When a lineman swings the disconnector's hand lever, a link has to turn the interlock inside the breaker's box. This pin stands on the lever and drives that link. One per unit, 600 a year, outdoors in rain.

Measure from the lever's inner face, a 5 mm steel plate. The pin stands square to it, 70 mm from the lever's axis. The link's eye is 16 mm thick with a 10 mm bore, and its middle must run 37.5 mm from the datum. The eye turns on the pin as the lever swings through 80°, for 2,000 operations. It has to come off and go back on whenever the link's length is set. The frame's side plate lies 58 mm from the datum, and the pin must swing past it.

With the breaker closed the interlock is blocked. If someone then pulls 300 N on the lever's end, 285 mm out, the link loads the pin sideways with 300 x 285 / 63 = 1,350 N.

The eye runs well away from the lever, so bending at the root decides the shape. A 10 mm pin all the way would see 1,350 N x 37.5 mm = 51 N m at the lever, over 500 MPa, and mild steel would yield.

I therefore make the first 29.3 mm 18 mm thick, which brings the root to about 90 MPa. Only the journal is thin, at 9.94 mm. Its load acts 8.2 mm from the shoulder, which gives about 115 MPa there.

The shoulder also places the eye. From it to the groove for an E-clip are 16.4 mm, which leaves the eye 0.2 mm of play on each side. The clip lets the link come off for setting. The pin ends 49.5 mm from the lever, 8.5 mm clear of the side plate.

It is turned in one piece from S235, welded to the lever by its thick end, and zinc-coated with it.

The part in FreeCAD (millimetres):

```python
"""Lever pin."""

import FreeCAD as App
import Part
from FreeCAD import Vector

RUN = 0.06  # taken off a shaft that turns
END_PLAY = 0.2
CLIP = {6: (12, 0.7), 8: (16, 1), 12: (23, 1.3)}  # groove: outside, thickness
LEVER_Y = -492  # the lever's inner face; this and the eye's middle below count from the middle of the breaker
LINK_Y = -454.5


def half(*corners):
    """The half section (r, z) of a round piece."""
    points = [Vector(r, 0, z) for r, z in corners]
    return Part.Face(Part.makePolygon(points + points[:1]))


def stepped(start, *steps, edge=0.5):
    """The half section of a shaft from z = start through steps (diameter, to z). edge chamfers both ends."""
    rim, z = [], start
    for d, to in steps:
        rim += [(d / 2, z), (d / 2, to)]
        z = to
    first, last = rim[0][0], rim[-1][0]
    rim = [(first - edge, start), (first, start + edge), *rim[1:-1], (last, z - edge), (last - edge, z)]
    return half((0, start), *rim, (0, z))


def groove(d, size, at):
    """Steps of a shaft d for the groove of an E-clip, from z = at."""
    return (d, at), (size, at + CLIP[size][1] + 0.05)


def turned(section):
    return section.revolve(Vector(0, 0, 0), Vector(0, 0, 1), 360)


eye = LINK_Y - LEVER_Y

result = turned(stepped(0, (18, eye - 8 - END_PLAY), *groove(10 - RUN, 8, eye + 8 + END_PLAY), (10 - RUN, eye + 12)))
Part.show(result)
```
